- Forms molten ABS into a bead 0.5 mm wide at 230 °C, at the tip of a 3D printer's hot end.
- Screws up into a brass heater core: M6 × 1 thread 10.5 mm deep, then a 5 mm socket whose flat floor lies 12 mm from the core's lower face. A 3.2 mm melt channel opens in that floor.
- The core's lower face is 9 mm above the tip.
- The joint must not leak. At a stall the drive can push the 2.85 mm filament with up to 300 N, so the melt may reach 47 MPa.
- Changed by the owner with a spanner.
- Screw heads on the bed, 3 mm high, come within 6.1 mm of the tip's axis.
- 200 a year.

Brass conducts heat well from the core to the tip and turns cleanly. Hexagon bar, 12.7 mm across flats, brings its own spanner faces, so only sawing and turning remain.

A leak would creep along the thread, so the seal comes before it. A 4.8 mm nose reaches the socket's floor and presses on it round the 3.2 mm channel. To make sure that the nose seats first, the hexagon stops 0.5 mm short of the core.

The melt chamber continues the channel at 3.2 mm, without a step where plastic could burn. It ends in a drill point, leaving an orifice of 0.5 mm about 1.7 mm long.

The thinnest section in tension is the 4.8 mm relief below the thread. Melt pressure pulls on it with 47 × 8 = 376 N over 10 mm², or 38 MPa.

Outside, a cone runs from the 1.5 mm tip and reaches the flats 4.5 mm up. Three millimetres up its radius is 4.5 mm, 1.6 mm clear of the screw heads.

A slimmer cone, 6.5 mm high, would take too much of the spanner faces. They would be 2 mm high in the middle of each flat, but only 0.9 mm at the corners, where a spanner bears and would soon round the brass. This one leaves 4 mm in the middle and 3.2 mm at the corners.

The part in build123d (millimetres):

```python
"""Nozzle. Its nose seals on the floor of the core's socket, bore to bore, while the hexagon stays clear of the core."""

from math import radians, tan
from build123d import *

RIGHT = (1, 0, 0)
BACK = (0, 1, 0)
UP = (0, 0, 1)
DOWN = (0, 0, -1)
STANDING = (Align.CENTER, Align.CENTER, Align.MIN)
NOZZLE_TIP_D, NOZZLE_CONE_H, NOZZLE_H, NOZZLE_FLATS, ORIFICE_D = 1.5, 4.5, 9, 12.7, 0.5  # the cone leaves a spanner 3.2 at the hexagon's corners
HOT_THREAD_D = 6
HOT_THREAD_END = 0.6
HOT_RELIEF = (4.8, 1.5)
NOZZLE_THREAD_L, NOZZLE_GAP, NOZZLE_NOSE_D, MELT_D, MELT_FLOOR = 9, 0.5, 4.8, 3.2, 2.5
CORE_SEAT = (5, 12)


def seat(at, axis=UP, turn=0):
    """A place at a point, with its z along axis."""
    return Plane(at, x_dir=BACK if axis[0] else RIGHT, z_dir=axis).location * Rot(0, 0, turn)


def boss(at, axis, d, length, mode=Mode.ADD):
    with Locations(seat(at, axis)):
        Cylinder(d / 2, length, align=STANDING, mode=mode)


def bore(at, axis, d, depth, lead_in=0):
    boss(at, axis, d, depth, Mode.SUBTRACT)
    if lead_in:
        taper(at, axis, d + 2 * lead_in, d)


def taper(at, axis, wide, narrow):
    """A 45 degree funnel."""
    with Locations(seat(at, axis)):
        Cone(wide / 2, narrow / 2, (wide - narrow) / 2, align=STANDING, mode=Mode.SUBTRACT)


def drill_point(d):
    return d / 2 / tan(radians(59))


def hexagon(at, axis, flats, depth, turn=0, mode=Mode.SUBTRACT):
    with BuildSketch(Plane(seat(at, axis, turn))) as outline:
        RegularPolygon(flats / 2, 6, major_radius=False)
    extrude(outline.sketch, amount=depth, mode=mode)


def turned(*points, mode=Mode.ADD):
    """A body of revolution about z through (radius, height) points."""
    with BuildSketch(Plane.XZ) as section:
        Polygon(*points, align=None)
    revolve(section.sketch, Axis.Z, mode=mode)


def threaded_end(shoulder, top):
    r, (relief_d, relief_l) = HOT_THREAD_D / 2, HOT_RELIEF
    turned((0, shoulder), (relief_d / 2, shoulder), (relief_d / 2, shoulder + relief_l), (r, shoulder + relief_l), (r, top - HOT_THREAD_END), (r - HOT_THREAD_END, top), (0, top))


shoulder, top, slope = NOZZLE_H - NOZZLE_GAP, NOZZLE_H + CORE_SEAT[1], (NOZZLE_FLATS - NOZZLE_TIP_D) / 2 / NOZZLE_CONE_H
with BuildPart() as nozzle:
    hexagon((0, 0, 0), UP, NOZZLE_FLATS, shoulder, mode=Mode.ADD)
    turned((0, 0), (NOZZLE_TIP_D / 2, 0), (NOZZLE_TIP_D / 2 + slope * shoulder, shoulder), (0, shoulder), mode=Mode.INTERSECT)
    threaded_end(shoulder, NOZZLE_H + NOZZLE_THREAD_L)
    boss((0, 0, top), DOWN, NOZZLE_NOSE_D, CORE_SEAT[1] - NOZZLE_THREAD_L)
    turned((0, top), (MELT_D / 2, top), (MELT_D / 2, MELT_FLOOR), (0, MELT_FLOOR - drill_point(MELT_D)), mode=Mode.SUBTRACT)
    bore((0, 0, 0), UP, ORIFICE_D, MELT_FLOOR)

result = nozzle.part
```
